- Holds the tailplane of a 44 g indoor glider on its boom, at a fixed angle.
- Datum: elevator hinge line, in the tailplane's upper face on the centreline; y aft, z up.
- Tailplane: level 1 mm foam sheet with a centre slot 4 mm wide, from y −38 to −6.
- Two 1 × 1 mm carbon rods run across under the sheet and touch it, at y −20.4 (the centre of lift) and −2.7.
- Boom: 2 × 2 mm carbon tube. Its axis ends at y −9.7, z −8.4, and rises 8° toward the nose.
- A 6.4 mm tracking ball must sit above the sheet at y −23.
- Loads: 0.4 N up or down on the tail; 6 N mm from the elevator.
- Used indoors; the tail may touch the floor first.
- Quantity: 5 a year.

The boom slopes and the tailplane is level, so the part has to set 8° without a jig. I print it in PA12, which needs no tool for five pieces.

Two 4 mm square saddles, 31 mm apart along the boom, stand on either side of the centre of lift. Their channels open downward and grip the tube at the lips, and a 0.8 mm end wall sets its position. A square post at the front and two 2 mm struts at the rear rise to a level frame, 7 mm wide and 0.8 mm thick.

Each carbon rod lies in a groove 12 mm long, 1.2 mm wide and 1 mm deep, so its top is flush with the frame and both glue to the foam. Two keys, 3.8 mm wide, enter the ends of the tailplane's slot and locate it. Between them a small post passes through the slot and ends 0.2 mm above the sheet, where the ball is glued.

The part in build123d (millimetres):

```python
"""Tail mount. Two saddles carry a level frame with a groove for each spar. Keys in the tailplane's slot locate it, and a post bears a marker. In the tailplane's frame."""

import math
from build123d import *

TAIL_FOAM = 1
TAIL_SPAR = 1
TAIL_SPAR_YS = (-20.4, -2.7)
TAIL_CRADLE = 12  # length of the mount's groove for each rod
TAIL_Y, TAIL_ABOVE = 282, 10.5  # elevator hinge: behind the wing's leading edge, above the floor
TAIL_SLOT_W, TAIL_SLOT_FROM, TAIL_SLOT_TO, TAIL_SLOT_R = 4, -38, -6, 0.8
BOOM = 2
BOOM_TO = 275
BOOM_SLOPE = 8  # falls toward the tail
SADDLE, SADDLE_L = 4, 3  # outside of the forks that grip the boom, and the length of a short one
GLUE_PLAY, WALL = 0.1, 0.8  # glue line a side; wall of printed pieces
LEAD_IN = 0.3
GUIDE_Y = 122
STRUT_ROD = 2
TAIL_MARKER_Y = -23
MID, LOW, HIGH = Align.CENTER, Align.MIN, Align.MAX


def sin(degrees):
    return math.sin(math.radians(degrees))


def cos(degrees):
    return math.cos(math.radians(degrees))


def point(place, x=0, y=0, z=0):
    return (place * Pos(x, y, z)).position


BOOM_Z = (BOOM_TO + WALL) * sin(BOOM_SLOPE) + SADDLE / 2 * cos(BOOM_SLOPE)  # the tail mount touches the floor
ON_BOOM = Pos(0, 0, BOOM_Z) * Rot(-BOOM_SLOPE, 0, 0)
TAIL = Pos(0, TAIL_Y, TAIL_ABOVE)  # on the elevator's axis, in the upper face
TAIL_IN_BOOM = ON_BOOM.inverse() * TAIL


def boom_way(start, end):
    """Channel for the boom, open below, with a lead-in. Its lips grip the boom without play; it widens by a glue line toward its roof, against which the boom is glued flat."""
    half = [(BOOM / 2 + GLUE_PLAY, BOOM / 2), (BOOM / 2, -BOOM / 2), (BOOM / 2 + LEAD_IN, -SADDLE / 2), (BOOM / 2 + LEAD_IN, -2 * SADDLE)]
    with BuildPart() as way:
        with BuildSketch(Plane.XZ.offset(-start)):
            Polygon(*half[::-1], *[(-x, z) for x, z in half], align=None)
        extrude(amount=end - start, dir=(0, 1, 0))
    return way.part


def strut_rod(a, b, width, depths=None):
    """Round, or drawn out fore and aft to a depth at each end."""
    plane, length = Plane(a, x_dir=(b - a).cross(Vector(0, 1, 0)), z_dir=b - a), (b - a).length
    with BuildPart() as rod:
        if depths:
            for along, depth in zip((0, length), depths):
                with BuildSketch(plane.offset(along)):
                    SlotOverall(depth, width, rotation=90)
            loft(ruled=True)
        else:
            with Locations(plane):
                Cylinder(width / 2, length, align=(MID, MID, LOW))
    return rod.part


boom, under = TAIL_IN_BOOM.inverse(), -TAIL_FOAM - WALL
ys = (TAIL_IN_BOOM.position.Y + TAIL_SLOT_FROM - 2, BOOM_TO + WALL - SADDLE_L / 2)
fore, aft = (point(boom, 0, y, BOOM / 2 + WALL / 2) for y in ys)
front, key, post = TAIL_SLOT_FROM - 4, TAIL_SLOT_W - 2 * GLUE_PLAY, 2.2
with BuildPart() as mount:
    with BuildSketch(Plane.XY.offset(under)):
        with Locations((0, front)):
            RectangleRounded(TAIL_SLOT_W + 3, TAIL_SPAR_YS[1] + TAIL_SPAR - front, 1, align=(MID, LOW))
        with Locations((0, TAIL_SLOT_FROM + 2.5)):
            Rectangle(TAIL_SLOT_W, TAIL_SLOT_TO - TAIL_SLOT_FROM - 5, align=(MID, LOW), mode=Mode.SUBTRACT)
        with Locations((0, TAIL_MARKER_Y)):
            Rectangle(TAIL_SLOT_W, 4)
    extrude(amount=WALL)
    with BuildSketch(Plane.XY.offset(-TAIL_FOAM)):
        with Locations((0, TAIL_SLOT_FROM + GLUE_PLAY + 1), (0, TAIL_SLOT_TO - GLUE_PLAY - 1)):
            RectangleRounded(key, 2, TAIL_SLOT_R)
    extrude(amount=WALL)
    with Locations((0, TAIL_MARKER_Y, under)):
        Box(key, 4, TAIL_FOAM + WALL + 0.2, align=(MID, MID, LOW))
    with Locations((0, fore.Y, fore.Z)):
        Box(post, post, under + WALL / 2 - fore.Z, align=(MID, MID, LOW))
    for y in TAIL_SPAR_YS:
        add(strut_rod(aft, Vector(0, y, under - WALL / 2), STRUT_ROD))
        with Locations((0, y, -TAIL_FOAM)):
            Box(TAIL_CRADLE, TAIL_SPAR + 2 * (GLUE_PLAY + WALL), TAIL_SPAR + WALL, align=(MID, MID, HIGH))
            Box(TAIL_CRADLE, TAIL_SPAR + 2 * GLUE_PLAY, TAIL_SPAR, align=(MID, MID, HIGH), mode=Mode.SUBTRACT)
    with Locations(*[boom * Pos(0, y, 0) for y in ys]):
        Box(SADDLE, SADDLE_L, SADDLE)
    add(boom * boom_way(GUIDE_Y, BOOM_TO), mode=Mode.SUBTRACT)

result = mount.part
```
